- Holds apart the two steel plates of a breaker handle's fork. Two of the three in each fork also serve as axles for rollers that push the toggle.
- Datum: midway between the plates. Inner faces at ±7.5 mm, sheet 2.5 mm, holes 4.2 mm.
- Roller: bore 7.3 mm, hub 11.5 mm long and 10.5 mm across, reaching from 4.25 mm above its middle to 7.25 mm below. Its rim is 13.5 mm inside and ends 5.25 mm from its middle. A moulding mark on the upper rim end must stay clear of the upper plate.
- Free height outside each plate: 4.5 mm.
- Roller load 150 N, sideways at the middle; about 2,300 N if the toggle jams.
- 90,000 a year; all three alike.

This piece is spacer, axle and fastener at once. The body is 7 mm across and 15 mm long between shoulders, which sets the plate gap. As a beam under 150 N it sees 150 × 15 / 4 = 0.56 N m, or 17 MPa; a jam at 2,300 N gives about 260 MPa. Each 4 mm tail then shears at roughly 90 MPa.

At the upper end a collar, 10 mm across and 3 mm thick, fills the space above the roller's short hub end. It leaves 0.5 mm of end play and fits inside the 13.5 mm rim. Without it the roller could rise until its marked rim rubbed on the plate.

I cold head it from soft C10C steel, extruding both tails and upsetting the collar, then zinc plate it. The tails are riveted over into heads 6 mm across and 1.2 mm high.

The part in CadQuery (millimetres):

```python
"""Fork rivet."""

import cadquery as cq

SHEET = 2.5
SET_HEAD_T = 1.2
RIVET_BODY, RIVET_TAIL, RIVET_HEAD, FORK_GAP = 7, 4, 6, 15
RIVET_COLLAR, RIVET_COLLAR_T = 10, 3  # keeps the roller's marked rim off the upper plate


def set_head(tail, head, z):
    """End of a tail that is riveted over on a sheet at z."""
    return [(tail / 2, z), (head / 2, z), (head / 2, z + SET_HEAD_T), (0, z + SET_HEAD_T)]


def rivet_profile(tail_end):
    """Spacer of the fork with a collar, and a tail at each end: z = 0 at its middle."""
    body, collar, end = RIVET_BODY / 2, RIVET_COLLAR / 2, FORK_GAP / 2
    tail = [(RIVET_TAIL / 2, end), *tail_end]
    spacer = [(body, -end), (body, end - RIVET_COLLAR_T), (collar, end - RIVET_COLLAR_T), (collar, end)]
    return [(r, -z) for r, z in reversed(tail)] + spacer + tail


profile = rivet_profile(set_head(RIVET_TAIL, RIVET_HEAD, FORK_GAP / 2 + SHEET))

result = cq.Workplane("XZ").polyline(profile).close().revolve(360, (0, 0, 0), (0, 1, 0))
```
